Please design the cover that keeps dirt and fingers out of a bearing housing where a driven shaft comes out. Datum: the housing's outer face, on the shaft's axis; mm.

The housing has a 47 H7 bore and four M4 threads, 12 deep, on a 58 circle. The bearing's outer face lies 16 inside, and the bearing must stay free to slide along the bore. A circlip 30 across sits on the shaft against it. The shaft is 25 thick up to 2 inside the datum, and 20 from there outwards. It turns half a turn to and fro. Outside, a coupling begins at 34, and a bracket's shelf passes 42 below the axis.

The cover carries no load. Indoor, dry air. We need 20 a year.

Since the bearing has to slide, the cover must centre itself in the bore without reaching the outer ring. Its spigot is 46.96 mm in diameter and only 3 mm long, which leaves 13 mm to the bearing. Inside, the spigot is opened to 42 mm, well clear of the 25 mm shaft.

The flange is 70 mm across and 6 mm thick. Its edge stays 7 mm above the bracket's shelf. The hole is 21 mm, so the 20 mm shaft runs with 0.5 mm all round and nothing rubs.

Spigot, flange face and bore are turned from 6061 bar in one chucking, so they run true to each other. The piece is then parted, faced and drilled for four countersunk M4 screws. The countersinks are 9 mm wide and leave 1.5 mm to the rim. In dry air the aluminium can stay bare.

The model, in FreeCAD:

```python
"""Bearing cover."""

import math
import FreeCAD as App
import Part
from FreeCAD import Vector

CLEARANCE = {4: 4.5, 5: 5.5, 6: 6.6, 8: 9}  # ISO 273
COUNTERSINK = 2.24  # ISO 10642, times the thread
LEAD_IN = 0.5
BEARING_D = 47


def circle_of(count, d, start=0):
    angles = [math.radians(start + 360 * k / count) for k in range(count)]
    return [(d / 2 * math.cos(a), d / 2 * math.sin(a)) for a in angles]


CAP_D = 70
CAP_CIRCLE = 58
COVER_T = 6
CAP_ROOM_D = 42
COVER_SPIGOT = 3
COVER_BORE = 21
SPIGOT_D = BEARING_D - 0.04
COVER_BOLT = 4


def turn(corners):
    """Revolves the half section through corners (diameter, z) about z."""
    points = [Vector(d / 2, 0, z) for d, z in corners]
    section = Part.Face(Part.makePolygon(points + points[:1]))
    return section.revolve(Vector(0, 0, 0), Vector(0, 0, 1), 360)


def countersunk(d, point, depth):
    """The cutter of a countersunk screw hole, down from its mouth at point."""
    sink = (COUNTERSINK - 1) * d / 2
    hole = Part.makeCylinder(CLEARANCE[d] / 2, depth, point - Vector(0, 0, depth))
    head = Part.makeCone(d / 2, COUNTERSINK * d / 2, sink, point - Vector(0, 0, sink))
    return hole.fuse(head)


cover = turn([(CAP_ROOM_D, -COVER_SPIGOT), (SPIGOT_D - 2 * LEAD_IN, -COVER_SPIGOT), (SPIGOT_D, LEAD_IN - COVER_SPIGOT), (SPIGOT_D, 0), (CAP_D, 0),
              (CAP_D, COVER_T), (COVER_BORE, COVER_T), (COVER_BORE, 0), (CAP_ROOM_D, 0)])
for x, y in circle_of(4, CAP_CIRCLE):
    cover = cover.cut(countersunk(COVER_BOLT, Vector(x, y, COVER_T), COVER_T))

result = cover.removeSplitter()
Part.show(result)
```
